- Closes the front of a toy quadcopter's nose and spreads the light of four white lamps: the outer two are headlamps, the inner two make the front glow.
- Datum: foremost point of the nose, on top of the lower shell's rim; x across, y aft, z up.
- Nose outline in plan: (0, 0), (±16.8, 1.5), (±25.5, 6.5).
- Opening: z 0 to 5.8, running back to y 7.7 at the sides.
- Lower rim: 1.05 mm thick at z 0, leaning 6° inward below. Ribs of the lower shell stand behind it at x ±12.7, front face y 3.6, top z −0.5.
- Lamp board: front face at y 8.5; headlamps at x ±21, z 2.9.
- The upper shell closes from above. No other load.
- Indoor and fair-weather use.
- 100,000 a year.

The bar has to glow in the middle yet let two beams out, so it is moulded in opal polycarbonate with the headlamps left open. Each has a reflector that narrows from the face to about 2.7 x 2.2 mm and ends 1.1 mm short of the lamp board, which leaves room for the lamp. The reflectors narrow rearward, so the front half of the mould forms them without slides.

The strip measures 1.2 mm from front to back, follows the nose outline and is 5.75 mm high, 0.05 mm less than its opening. Two lips drop 1.6 mm behind the lower rim, between it and the shell's ribs. Once the upper shell is on, the bar is trapped and needs no screw or glue.

Four raised ribs a side, 0.3 mm proud, flank a plain trapezoid.

The model, in FreeCAD:

```python
"""Light bar, drawn in the craft's coordinates: the brief's datum lies at x 0, y -71, z 26.5, and the axes point the same ways."""

import math
import FreeCAD as App
import Part
from FreeCAD import Vector

SEAM = 26.5
NOSE_Y = -71
NOSE = [(0, NOSE_Y), (16.8, -69.5), (25.5, -64.5)]
BAR_TOP, BAR_T = 32.3, 1.2
BAR_END = 25.3
LAMP_X, LAMP_W, LAMP_H, LAMP_DEPTH = 21, 6, 3.4, 3.5
BAR_RIBS, BAR_RIB_PITCH, BAR_RIB_X, BADGE_W = 4, 1.25, (5.5, 16), (11, 8)


def both_sides(half):
    """An outline from its +x half, nose first."""
    return half + [(-x, y) for x, y in reversed(half) if x]


def prism(points, root, tip):
    """A polygon raised from z = root to z = tip."""
    corners = [Vector(x, y, root) for x, y in points]
    return Part.Face(Part.makePolygon(corners + corners[:1])).extrude(Vector(0, 0, tip - root))


def about(middle, width):
    return middle - width / 2, middle + width / 2


def block(xs, ys, zs):
    return Part.makeBox(*(abs(b - a) for a, b in (xs, ys, zs)), Vector(min(xs), min(ys), min(zs)))


def rounded_rectangle(centre, w, h, r):
    """A rounded rectangle's wire, w along x and h along z."""
    a, b = w / 2 - r, h / 2 - r
    arcs = []
    for x, z, start in ((a, b, 0), (-a, b, 90), (-a, -b, 180), (a, -b, 270)):
        angles = [math.radians(start + turn) for turn in (0, 45, 90)]
        arcs.append([centre + Vector(x + r * math.cos(t), 0, z + r * math.sin(t)) for t in angles])
    edges = []
    for arc, following in zip(arcs, arcs[1:] + arcs[:1]):
        edges.append(Part.Arc(*arc).toShape())
        edges.append(Part.LineSegment(arc[2], following[0]).toShape())
    return Part.Wire(edges)


def rounded_stack(levels, at):
    """A ruled loft through rounded rectangles of (distance along y, width, height, corner radius)."""
    return Part.makeLoft([rounded_rectangle(at + Vector(0, y, 0), w, h, r) for y, w, h, r in levels], True, True)


def nose_y(x):
    """Where the nose's face stands at x."""
    (x0, y0), (x1, y1) = NOSE[:2] if abs(x) <= NOSE[1][0] else NOSE[1:]
    return y0 + (abs(x) - x0) * (y1 - y0) / (x1 - x0)


def nose_band(x, front, back, zs):
    """A strip that follows the nose out to +-x, from front to back behind its face."""
    xs = [-x, *(k for k in (-NOSE[1][0], 0, NOSE[1][0]) if abs(k) < x), x]
    return prism([(k, nose_y(k) + front) for k in xs] + [(k, nose_y(k) + back) for k in reversed(xs)], *zs)


BAR_MID = (SEAM + BAR_TOP) / 2


def lamp_cup(side, grow=0.0):
    """A headlamp's reflector, which narrows toward its LED and is open in front of it."""
    at = Vector(side * LAMP_X, nose_y(LAMP_X), BAR_MID)
    return rounded_stack([
        (-2.5, LAMP_W + 1.2 + 2 * grow, LAMP_H + 0.6 + 2 * grow, 1.3 + grow),
        (LAMP_DEPTH + 0.1 * (not grow), 2.6 + 2 * grow, 2.2 + 2 * grow, 0.8 + grow),
    ], at)


def make_light_bar():
    """In opal polycarbonate: the two inner lamps shine through its ribs."""
    bar = nose_band(BAR_END, 0, BAR_T, (SEAM, BAR_TOP - 0.05))
    cup_room = nose_band(BAR_END - 1, BAR_T / 2, 8, (SEAM + 0.1, BAR_TOP - 0.2))
    for s in (1, -1):
        bar = bar.fuse(lamp_cup(s, BAR_T).common(cup_room))
    bar = bar.removeSplitter()
    for s in (1, -1):
        bar = bar.cut(lamp_cup(s))

    # The lip that drops behind the lower shell's rim
    for s in (1, -1):
        span = block((s * 10.5, s * 15), (-80, 0), (0, 40))
        bar = bar.fuse(nose_band(14.5, BAR_T + 0.05, BAR_T + 1.2, (SEAM - 1.6, SEAM + 1.2)).common(span))
        bar = bar.fuse(nose_band(14.5, BAR_T / 2, BAR_T + 0.5, (SEAM, SEAM + 1.2)).common(span))
    bar = bar.removeSplitter()

    # Ribs on each side of a plain, raised trapezoid
    outline = both_sides([(BADGE_W[1] / 2, SEAM + 0.7), (BADGE_W[0] / 2, BAR_TOP - 0.9)])
    corners = [Vector(x, NOSE_Y - 1, z) for x, z in outline]
    badge = Part.Face(Part.makePolygon(corners + corners[:1])).extrude(Vector(0, 3, 0))
    bar = bar.fuse(badge.common(nose_band(BAR_END, -0.3, 0.5, (SEAM, BAR_TOP))))
    for k in range(BAR_RIBS):
        z = BAR_MID + (k - (BAR_RIBS - 1) / 2) * BAR_RIB_PITCH
        start = BAR_RIB_X[0] + (z - BAR_MID) / 3
        rib = nose_band(BAR_RIB_X[1], -0.3, 0.5, about(z, 0.65))
        bar = bar.fuse(rib.cut(block((-start, start), (-80, 0), (0, 40))))
    return bar.removeSplitter()


result = make_light_bar()
Part.show(result)
```
